Motors are stored and shipped without cables, so each of their two receptacles needs a closure that can't get lost. The joint under the receptacle's flange also has to be sealed, and one part should do both.

Zero is the top of the connector block. Four metal pads stand on it, 5.2 mm across and 1.2 high, at (±16, ±16), and the receptacle rests on them. Its flange is 40 mm square and 3 thick. Its round shell is 33 mm across and rises 19 mm above the flange, to 23.2. M3 screw heads, 5.5 mm across on 7 mm washers, sit on the flange over the pads.

It must open by hand with oily gloves and swing clear of the cable's plug. Coolant, oil, IP65. With two on each motor, that is 24,000 a year.

Clamping the strap's end under the receptacle makes it captive, and if that end is a whole gasket, the joint is sealed too. So cap, strap and gasket are one nitrile moulding, which stands oil and bends easily.

The gasket is 40 mm square and 1.5 thick. The pads stop the flange at 1.2, so it is squeezed by a fifth. Its holes are 5.6 mm, to keep rubber off the pads.

The cap's skirt is 16 mm long with a bore of 32.4, so it grips the 33 mm shell with 0.6 mm of stretch. On the shell it swells from 37 to 37.5 mm outside. Its end stops 3 mm above the flange, higher than the washers, and clears the screw heads by 1.1 mm. A tab 10 mm wide stands out 9 mm from the rim for a gloved finger. Opposite, a strap 11 mm wide and 1.5 thick loops out from flange to cap, as the hinge on which the cap folds aside. Two slides in the mould form the loop and the skirt.

The model, in OpenSCAD:

```openscad
// Cap. Cap, strap and the receptacle's gasket in one moulding.

$fn = 192;
eps = 0.01;

BLOCK_R = 3;
SQUEEZE = 0.8;
PLUG_FLANGE = 40;
PLUG_FLANGE_T = 3;
PLUG_PITCH = 32;
SHELL_D = 33;
SHELL_H = 19;
SEAT_T = 1.5;
SKIRT_D = 37;
SKIRT_L = 16;
CAP_D = 41;
CAP_T = 2.5;
CAP_RINGS = [11, 15.5];
STRAP_W = 11;
TAB_W = 10;
TAB_L = 9;
CAP_TIGHT = 0.6;
// bare pads under the receptacles' screws, which limit the gasket's squeeze and earth the shell
PAD_D = 5.2;
PAD_CLEAR = 0.2;
PLUG_SEAT = SEAT_T * SQUEEZE;
CAP_AT = PLUG_SEAT + PLUG_FLANGE_T + SHELL_H;
CAP_FILLET = 1;
RING_DEPTH = 0.5;

function pinwheel(x, y) = [[x, y], [-y, x], [-x, -y], [y, -x]];

PLUG_HOLES = pinwheel(PLUG_PITCH / 2, PLUG_PITCH / 2);

loop_r = (CAP_AT + CAP_T - 0.5) / 2;
loop_y = -PLUG_FLANGE / 2;

module slot(spacing, d) {
    hull()
        for (x = [-spacing / 2, spacing / 2])
            translate([x, 0]) circle(d = d);
}

module disc() {
    rotate_extrude()
        hull() {
            square([CAP_D / 2 - CAP_FILLET, CAP_T]);
            for (z = [CAP_FILLET, CAP_T - CAP_FILLET])
                translate([CAP_D / 2 - CAP_FILLET, z]) circle(CAP_FILLET, $fn = 64);
        }
}

module tab() {
    translate([0, CAP_D / 2, 0.5])
        linear_extrude(SEAT_T)
            rotate(90) slot(2 * TAB_L - TAB_W, TAB_W);
}

module rings() {
    translate([0, 0, CAP_T - RING_DEPTH])
        linear_extrude(RING_DEPTH + eps)
            for (r = CAP_RINGS)
                difference() {
                    circle(r + 0.5);
                    circle(r - 0.5);
                }
}

module skirt() {
    translate([0, 0, -SKIRT_L])
        linear_extrude(SKIRT_L + eps)
            difference() {
                circle(d = SKIRT_D);
                circle(d = SHELL_D - CAP_TIGHT);
            }
}

module gasket() {
    linear_extrude(SEAT_T)
        difference() {
            offset(r = BLOCK_R) square(PLUG_FLANGE - 2 * BLOCK_R, center = true);
            circle(d = SHELL_D);
            for (p = PLUG_HOLES)
                translate(p) circle(PAD_D / 2 + PAD_CLEAR);
        }
}

module strap() {
    rotate([90, 0, 90])
        linear_extrude(STRAP_W, center = true)
            translate([loop_y + loop_r, loop_r])
                difference() {
                    slot(2 * loop_r, 2 * loop_r);
                    slot(2 * loop_r, 2 * (loop_r - SEAT_T));
                    translate([2 - loop_r, -2 * loop_r]) square(4 * loop_r);
                }
}

union() {
    translate([0, 0, CAP_AT]) {
        difference() {
            union() {
                disc();
                tab();
            }
            rings();
        }
        skirt();
    }
    gasket();
    strap();
}
```
